This is the lowest link of a walking robot's leg. It carries the knee servo at the top and a rubber foot at the bottom. Take the knee axis as datum, x away from the body, y up, with the robot standing.

The servo's case is 12 mm wide and reaches from y = 5.5 down to -17.5. It enters from the body side. Its lugs have M2 clearance holes at (0, 7.75) and (0, -19.75), and lie against one face of the link on left legs, the other on right legs.

The foot's pocket takes a round-ended tongue 7.6 mm wide and 1.5 mm thick, tilted 22°, with the centre of its end at (15, -68.3). Ridges in the foot, 1.2 mm in radius, enter the tongue's edges by 0.6 mm, 2.2 mm up the tongue from that centre.

Two 4.3 mm holes at 8 mm pitch are wanted for building blocks. The foot carries 3.2 N, and may see as much sideways. Nothing may stand further out than x = 35. Quantity: 18,000 a year.

A flat blank does the whole job. Because it has no bends, the servo's lugs can lie on either face, and one piece serves both sides of the robot. It is punched from 1.5 mm 5052-H32 and tapped M2 for the lugs.

The top is an open C, 0.15 mm clear of the case, with its mouth toward the body. From there the plate runs down its outer edge at x = 20.2 to the tilted toe. The toe has a notch in each edge, which holds the foot on.

A triangular window and a long one take out weight. Sideways load is the hard case for a flat plate. Beside the long window, 39 mm above the foot's centre, about 8 mm of metal is left: 3.2 N × 39 mm over 8 × 1.5² / 6 = 3 mm³ gives about 42 MPa, well below yield.

The two block holes sit below the window, with at least 1.7 mm of metal on each side.

The model, in CadQuery:

```python
"""Shin."""

import math
import cadquery as cq

SHEET = 1.5
M2 = 2.0
BLOCK_PITCH, BLOCK_HOLE = 8.0, 4.3  # building-block pin grid
CASE_W, CASE_NOSE, CASE_TAIL = 12.0, 5.5, -17.5
CASE_L, CASE_MID = CASE_NOSE - CASE_TAIL, (CASE_NOSE + CASE_TAIL) / 2
LUG_TOP = 3.7
LUG_PITCH = 27.5
LUG_HOLES = [(CASE_MID + k * LUG_PITCH / 2, 0) for k in (1, -1)]
SEAT_PLAY = 0.15  # round the case in its seat
THIGH = 37.6
THIGH_RISE = 45.0
LIFT_Z = -CASE_MID  # height of the thigh's lower joint above the hip's datum, HIP_Z
KNEE_Z = LIFT_Z + THIGH * math.sin(math.radians(THIGH_RISE))
SEAT_LIP = 6.5
SEAT_CHAMFER = 1.8
SHIN_HALF, SHIN_FRONT, SHIN_CROWN, SHIN_BROW = 17.5, 20.2, 8.0, -8.6
SHIN_HEEL, SHIN_CALF = 4.6, (9.0, -29.0)
SHIN_WINDOWS = [[(9.8, -1.2), (15.7, -10.2), (9.8, -16.0)], [(16.7, -13.8), (16.7, -39.5), (15.2, -39.5), (12.6, -23.0), (10.1, -20.2)]]
SHIN_HOLES = [(16.0, -45.7 - k * BLOCK_PITCH) for k in range(2)]
TOE_W, TOE_L, TOE_TILT = 7.6, 4.4, 22.0
CAP_WALL = 0.8
BARB_R, BARB_DEPTH, BARB_Y = 1.2, 0.6, -2.2  # a notch in each edge of the toe keeps the cap on
CAP_R = TOE_W / 2 + CAP_WALL
CHASSIS_Z = 44.0
HIP_Z = CHASSIS_Z - LUG_TOP
ANKLE = (SHIN_FRONT - TOE_W / 2 * math.cos(math.radians(TOE_TILT)), CAP_R + TOE_L * math.cos(math.radians(TOE_TILT)) - HIP_Z - KNEE_Z)


def rounded(points, radius):
    return cq.Workplane("XY").polyline(points).close().extrude(SHEET).edges("|Z").fillet(radius)


def servo_jaws(half):
    """The open side of a seat, from its upper lip round the case to its lower lip; the case is centred on the origin."""
    x, y = CASE_W / 2 + SEAT_PLAY, CASE_L / 2 + SEAT_PLAY
    upper = [(SEAT_LIP - SEAT_CHAMFER, half), (SEAT_LIP, half - SEAT_CHAMFER), (SEAT_LIP, y), (-x, y)]
    return [*upper, *((a, -b) for a, b in reversed(upper))]


TOE = cq.Plane(
    origin=(*ANKLE, 0),
    xDir=(math.cos(math.radians(TOE_TILT)), -math.sin(math.radians(TOE_TILT)), 0),
    normal=(0, 0, 1),
)
SHIN_LUG_HOLES = [(0, x) for x, _ in LUG_HOLES]


def toe(radius):
    """A round-ended tongue that hangs from the origin."""
    return (
        cq.Workplane(TOE)
        .moveTo(-radius, 0)
        .lineTo(-radius, -TOE_L)
        .threePointArc((0, -TOE_L - radius), (radius, -TOE_L))
        .lineTo(radius, 0)
        .close()
        .extrude(SHEET)
    )


def barbs(radius):
    return (
        cq.Workplane(TOE)
        .pushPoints([(k * (radius + BARB_R - BARB_DEPTH), BARB_Y) for k in (1, -1)])
        .circle(BARB_R)
        .extrude(SHEET)
    )


ankle = [TOE.toWorldCoords((k * TOE_W / 2, 0, 0)).toTuple()[:2] for k in (-1, 1)]
jaws = [(-x, CASE_MID + y) for x, y in servo_jaws(SHIN_HALF)]

shin = (
    cq.Workplane("XY")
    .polyline([(SHIN_FRONT, SHIN_BROW), (SHIN_CROWN, CASE_MID + SHIN_HALF), *jaws, (SHIN_HEEL, CASE_MID - SHIN_HALF), SHIN_CALF, *ankle])
    .close()
    .extrude(SHEET)
    .edges("|Z")
    .filter(lambda e: e.Center().y > ANKLE[1] + TOE_W)
    .fillet(0.5)
    .union(toe(TOE_W / 2))
    .cut(barbs(TOE_W / 2))
)
for window in SHIN_WINDOWS:
    shin = shin.cut(rounded(window, 0.5))
shin = shin.cut(cq.Workplane("XY").pushPoints(SHIN_HOLES).circle(BLOCK_HOLE / 2).extrude(SHEET))
shin = shin.cut(cq.Workplane("XY").pushPoints(SHIN_LUG_HOLES).circle(M2 / 2).extrude(SHEET))

result = shin
```
